The open rear of a robot arm's elbow joint needs a lid that a technician can take off to reach the circuit board behind it. The joint's cast barrel is 78 mm across outside and 68 inside, and its end is cut at a slant of 16°, so the rim is an ellipse of 81.1 x 78 mm. With the rim's centre as datum, two lugs level with the rim have M2.5 threads 30 mm to either side along the short axis. The arm works among people and shelves, so nothing may catch a sleeve or a carton. The lid carries no load beyond knocks. 100 a year.

At a hundred a year a mould doesn't pay for a lid this small, so I print it in PA12 powder, smooth it and paint it grey.

The outline is the rim's own ellipse, 0.3 mm larger all round, so that a casting slightly off size doesn't show a step of bare edge. The lid is a shallow dome, 6 mm high with a 4.5 mm edge radius, which lets cloth and cartons slide off. The wall is 2 mm.

A 2 mm skin is too thin to clamp on. Under each screw stands a 7.8 mm pillar that rests on the lug, with 3 mm of nylon below the head. An M2.5 head is 2.5 mm high, so it ends 0.5 mm below the surface. Two screws are enough for a lid without load, and they come out without moving the arm's links.

The part in CadQuery (millimetres):

```python
"""Barrel cap."""

from math import cos, radians
import cadquery as cq

CLEARANCE = {2: 2.4, 2.5: 2.9, 3: 3.4, 4: 4.5, 5: 5.5, 6: 6.6, 8: 9}
CAP_HEAD = {2: 3.8, 2.5: 4.5, 3: 5.5, 4: 7, 5: 8.5, 6: 10, 8: 13}
CAP_FLOOR = 3
CAP_WALL = 2

d = 70
shell_d = 78
room_d = d - 2  # as cast, behind the board
slant = 16
cap_height = 6
lug_y = room_d / 2 - 4


def counterbored(body, places, m, depth, height):
    """Clearance holes below each place, room for a cap screw's head above it."""
    return (
        body.copyWorkplane(cq.Workplane("XY", origin=(0, 0, height)))
        .pushPoints(places)
        .cboreHole(CLEARANCE[m], CAP_HEAD[m] + 0.5, height - depth)
    )


def dome(outline, height, screws):
    """A cap on an outline(inset), with a sunk pillar for each screw."""
    skin, hollow = (
        outline(inset)
        .extrude(height - inset)
        .edges(">Z")
        .fillet(min(height - 1.5, 13) - inset)
        for inset in (0, CAP_WALL)
    )
    pillars = cq.Workplane("XY").pushPoints(screws).circle(3.9).extrude(height)
    body = skin.cut(hollow).union(pillars)
    return counterbored(body, screws, 2.5, CAP_FLOOR, height)


def outline(inset):
    return cq.Workplane("XY").ellipse(
        (shell_d / 2 + 0.3) / cos(radians(slant)) - inset, shell_d / 2 + 0.3 - inset
    )


result = dome(outline, cap_height, [(0, -lug_y), (0, lug_y)])
```
